Two of these, 6,000 a year, tie the front and rear legs together along the sides of a stand whose top is 390 mm deep, and help to carry a sander of about 29 kg in a dusty workshop. Measured from the middle of the side's top edge, the side leans 10.5° outward toward the floor; the legs lie behind it on M8 square-neck bolts 147.3 and 177.3 mm each way and 29 mm down the slope, and the sander's own M8 bolts pass 155 mm each way and 33 mm inward. At both ends a front or rear rail of 2 mm sheet comes up to the corner: its flange lies on top, level with the stand's top, and its fold begins 3.3 mm from the corner. With a user pushing, one sander bolt bears down with about 130 N.

The rail has to hold the legs on a leaning face and the sander on a level one, so it is an angle of 2 mm DC01, folded to 100.5° between web and flange.

The flange is 52 mm wide and lies 2 mm below the stand's top. The front and rear rails' flanges thus lie over it, and each sander bolt clamps both sheets together. These bolts, 155 mm from the middle, stand between the leg bolts at 147 and 177 mm, so the weight goes into the legs with little bending of the rail's long middle.

The flange ends 3.9 mm short of the corner, clear of the neighbouring rail's fold, and the web ends 2.5 mm short, clear of its 2 mm sheet. Square 9 mm holes keep the leg bolts from turning; round 10 mm holes give the sander's M8 bolts some play.

At 6,000 a year it is pierced and blanked in a die, folded on a brake and powder coated.

The part in build123d (millimetres):

```python
"""Top side rail."""

from math import cos, radians, sin, tan
from build123d import *

CUT, KEEP = Mode.SUBTRACT, Mode.INTERSECT
RIGHT = (1, 0, 0)
UP = (0, 0, 1)
SIDES = (-1, 1)
STAND_X = 188
STAND_Y = 195
SPLAY = 10.5
STAND_T = 2
SPLAY_SIN, SPLAY_COS = sin(radians(SPLAY)), cos(radians(SPLAY))
SLOPE = Plane((0, 0, 0), RIGHT, (0, -SPLAY_COS, SPLAY_SIN))
TOP_RAIL_DOWN, TOP_FLANGE = 52, 52
TOP_BOLTS = ((23, 29), (53, 29))
NECK_HOLE, MOUNT_HOLE = 9, 10  # square for the carriage bolts; round for the base's bolts
MOUNT = 155


def closed(edges):
    """The face inside these edges, looking up."""
    face = Face(Wire(edges))
    return face if face.normal_at().Z > 0 else -face


def outline(*corners):
    """A polygon through corners (x, y), or (x, y, radius) where one is rounded."""
    points, runs = [Vector(c[:2]) for c in corners], []
    for i, (point, corner) in enumerate(zip(points, corners)):
        if len(corner) == 2:
            runs.append([point])
            continue
        a, b = ((points[(i + k) % len(points)] - point).normalized() for k in SIDES)
        half, r = radians(a.get_angle(b)) / 2, corner[2]
        runs.append([point + a * (r / tan(half)), point + (a + b).normalized() * (r / sin(half) - r), point + b * (r / tan(half))])
    edges = []
    for run, following in zip(runs, runs[1:] + runs[:1]):
        if len(run) == 3:
            edges.append(Edge.make_three_point_arc(*run))
        if (following[0] - run[-1]).length > 1e-6:
            edges.append(Edge.make_line(run[-1], following[0]))
    return closed(edges)


def bent(t, *points):
    """Section of sheet t thick that lies to the left of the points, bent to an inside radius of t."""
    points = [Vector(p) for p in points]
    lefts = [Vector(UP).cross(b - a).normalized() for a, b in zip(points, points[1:])]
    near, far = [], []
    for point, a, b in zip(points, lefts[:1] + lefts, lefts + lefts[-1:]):
        other, turn = point + (a + b) * (t / (1 + a.dot(b))), a.cross(b).Z
        radii = ((), ()) if abs(turn) < 1e-9 else ((2 * t,), (t,)) if turn > 0 else ((t,), (2 * t,))
        near.append((point.X, point.Y, *radii[0]))
        far.append((other.X, other.Y, *radii[1]))
    return outline(*near, *far[::-1])


def on_slope(inward, down):
    """A point of a stand face, from the face's upper left corner."""
    return (inward - down * SPLAY_SIN, -down)


def slope_section(depth, z):
    """(y, z) of the stand's side at height z, depth under its skin; y runs inward."""
    return (depth / SPLAY_COS + z * SPLAY_SIN / SPLAY_COS, z)


def stand_rail(half, depth, top, down, flange, inset, bolts, relief=0):
    """An angle rail in a face 2 x half wide: its web lies depth under the skin, its flange at height top, cut back by relief."""
    with BuildPart() as rail:
        with BuildSketch(Plane.YZ):
            knee = slope_section(depth, top)
            add(bent(STAND_T, (knee[0] + flange, top), knee, slope_section(depth, -down * SPLAY_COS)))
        extrude(amount=half + down, both=True)
        with BuildSketch(SLOPE):
            start = -top / SPLAY_COS + 2 * STAND_T
            edge = [(on_slope(inset + relief, start)[0], flange - start), on_slope(inset + relief, start), on_slope(inset, start + 4), on_slope(inset, down + 5)]
            add(outline(*[(x - half, y) for x, y in edge], *[(half - x, y) for x, y in edge[::-1]]))
            with Locations([(s * (half - on_slope(*p)[0]), -p[1]) for p in bolts for s in SIDES]):
                RectangleRounded(NECK_HOLE, NECK_HOLE, 1, mode=CUT)
        extrude(amount=2 * flange, both=True, mode=KEEP)
    return rail.part


half = STAND_Y
reach = STAND_X
top = -STAND_T
inset = STAND_T + 0.5
relief = 2.5

with BuildPart() as rail:
    add(stand_rail(half, 0, top, TOP_RAIL_DOWN, TOP_FLANGE, inset, TOP_BOLTS, relief))
    fillet(rail.edges().group_by(Axis.Y)[-1].sort_by(SortBy.LENGTH)[:2], 5)
    with Locations([(s * MOUNT, reach - MOUNT) for s in SIDES]):
        Hole(MOUNT_HOLE / 2)

result = rail.part
```
